A cleaning robot carries its water tank behind the axle and would tip back when full. A stack of seven equal plates in the nose balances it.

Datum: midway between two screw bosses, which stand 52 mm apart across the robot. The axle lies 137.5 mm behind.

- The whole stack must give at least 38 kg mm about the axle.
- It rests on the bosses, 6 mm in diameter at the top, and is held by two 2.9 mm screws with heads 2.4 mm high.
- Stack and heads together: 23.5 mm high at most.
- Wiring starts 12.5 mm behind the datum.
- In front, the wall of the pushed-in bumper stays outside a radius of 153 mm, struck from 137 mm behind the datum. From 22 mm above the bosses, its lip reaches in to 144 mm.
- Width: 60 mm to each side.
- Indoor use, near water. 700,000 plates a year.

Mass at the lowest price means steel. One block 21 mm thick could not be blanked, but seven plates of 3 mm can, all from one small die. Galvanised sheet needs no later coating; only its cut edges stay bare.

The plate is 112 mm wide. Its back is straight, 12 mm behind the screws and just clear of the wiring. Its front runs forward to a broad nose with a radius of 130 mm, which follows the bumper and puts metal where the lever is longest. At the full 3 mm each plate weighs about 44 g. Seven make 0.31 kg at 134 mm from the axle, or 42 kg mm.

The height sets the limits of the sheet. With plates of 3 mm, stack and heads come to 23.4 mm, which leaves 0.1 mm for all seven plates, while ordinary 3 mm sheet may run 0.15 mm over: the stack would then stand about 1 mm too high. So the sheet is ordered at 2.75 to 3.0 mm; at its thinnest the stack still gives 38 kg mm. The model has the upper limit. The plates are stacked all the same way up, so that the burrs of each lie in the rounded edges of the next and add no height.

The two holes are 3.4 mm. That passes the screws through seven plates that never line up quite true, and keeps the punch thicker than the sheet. The outer corners are rounded by 2 mm for the hands that stack them.

The model, in build123d:

```python
"""Weight plate. The origin lies 137 mm behind the datum, on the plate's underside; the robot's front is toward -y."""

import math
from build123d import *

SIDES = (-1, 1)


def both(*points):
    """Points of the right side, and their twins on the left."""
    return [(s * x, y) for x, y in points for s in SIDES]


DRAFT = 0.6
WEIGHT_X, WEIGHT_Y, WEIGHT_R, WEIGHT_CORNER = 56, (-125, -134, -155), 130, 2
WEIGHT_T = 3  # the upper limit: the sheet is ordered at 2.75 to 3.0
WEIGHT_SCREWS = both((26, -137))
WEIGHT_HOLE = 3.4


def discs(d, *points):
    with BuildSketch() as outline:
        with Locations(*(points or [(0, 0)])):
            Circle(d / 2)
    return outline.sketch


def poly(*points, r=0, grow=0):
    clockwise = sum((b[0] - a[0]) * (b[1] + a[1]) for a, b in zip(points, points[1:] + points[:1])) > 0
    with BuildSketch() as outline:
        Polygon(*(points[::-1] if clockwise else points), align=None)
        if grow:
            offset(amount=grow, kind=Kind.INTERSECTION)
        if r:
            fillet(outline.vertices(), r)
    return outline.sketch


def prism(sketch, z0, z1, draft=DRAFT, on=Plane.XY):
    """The sketch extruded from z0 to z1, narrowing toward z1 by the draft."""
    base, way, solids = on.offset(z0), on.z_dir * math.copysign(1, z1 - z0), []
    for face in sketch.faces():
        solid = Solid.extrude(base * face, way * abs(z1 - z0))
        walls = [f for f in solid.faces() if abs(f.normal_at().dot(way)) < 0.5]
        solids.append(solid.draft(walls, Plane(base.origin, z_dir=way), draft) if draft else solid)
    return Part(solids)


def pocket(sketch, mouth, floor, draft=DRAFT, on=Plane.XY):
    cut(prism(sketch, mouth, floor, draft, on))


def cut(*tools):
    add([solid for tool in tools for solid in tool.solids()], mode=Mode.SUBTRACT)


def holes(d, points, z0, z1, on=Plane.XY):
    pocket(discs(d, *points), z0, z1, 0, on)


WEIGHT_OUTLINE = [
    (WEIGHT_X, WEIGHT_Y[0], WEIGHT_CORNER), (-WEIGHT_X, WEIGHT_Y[0], WEIGHT_CORNER), (-WEIGHT_X, WEIGHT_Y[1], WEIGHT_CORNER), (0, WEIGHT_Y[2], WEIGHT_R), (WEIGHT_X, WEIGHT_Y[1], WEIGHT_CORNER),
]

with BuildPart() as plate:
    with BuildSketch() as outline:
        add(poly(*[(x, y) for x, y, _ in WEIGHT_OUTLINE]))
        for x, y, radius in WEIGHT_OUTLINE:
            fillet(outline.vertices().sort_by_distance((x, y, 0))[0], radius)
    extrude(amount=WEIGHT_T)
    holes(WEIGHT_HOLE, WEIGHT_SCREWS, 0, WEIGHT_T)

result = plate.part
```
